300 a year of the sleeve that squeezes the stem packing of a DN300 gate valve, please. Take the mouth of the stuffing box as datum. The box is 52 in bore and the stem, which slides through, is 36 in diameter and ground. New packing ends 19 mm below the mouth.

A loose steel plate with a 40 mm hole presses on your part's top with up to 17 kN, drawn down by a bolt on either side. The two bolts are seldom tightened quite evenly. The bolts are long enough for the plate's underside to start up to 42 mm above the mouth. As the packing settles and wears, your part must be able to follow it at least 25 mm further in. Keep it within 75 mm diameter above the mouth. It stands outdoors and gets wet, and it must never damage the stem.

Uneven bolts will tilt this sleeve, so the main question is what it touches first. The outside is 51.7, 0.15 mm a side in the box; the bore is 36.5, 0.25 mm a side on the stem. Sideways, the box stops it before the stem does. Tilted, with only 19 mm in the box, it can touch the stem, so it is aluminium bronze: softer than the stem, and it doesn't rust.

It is 56 high: a 48 mm shank and a collar 60 in diameter and 8 thick. With 19 mm in the box at the start, 29 mm of travel remains under the collar, and the top stands 37 mm above the mouth. The collar gives the plate, with its 40 mm hole, a broad ring to press on. In the shank, 17 kN on about 1,050 mm² is 16 MPa.

It is turned from bar. The foot has a small chamfer to enter the box, and the bore is chamfered at both ends.

CAD program (CadQuery, mm):

```python
"""Gland. z = 0 is its foot, which starts 19 mm below the mouth of the stuffing box; z points out of the box."""

import cadquery as cq

BOX_D = 52
STEM_BORE = 36.5
GLAND_H = 56


def turned(outside, inside):
    """A solid about z. Both profiles rise, as (diameter, height)."""
    outline = outside + inside[::-1]
    return (
        cq.Workplane("XZ")
        .polyline([(d / 2, z) for d, z in outline])
        .close()
        .revolve(360, (0, 0), (0, 1))
    )


def plain(d, start, end):
    return [(d, start), (d, end)]


def eased(d, start, end, edge=0.5):
    """A chamfered length of shaft; with a negative edge, of bore."""
    return [(d - 2 * edge, start), (d, start + abs(edge)), (d, end - abs(edge)), (d - 2 * edge, end)]


GLAND = (
    [(BOX_D - 1.3, 0), *plain(BOX_D - 0.3, 0.5, GLAND_H - 8), *plain(60, GLAND_H - 8, GLAND_H - 1), (58, GLAND_H)],
    eased(STEM_BORE, 0, GLAND_H, -0.5),
)

result = turned(*GLAND)
```
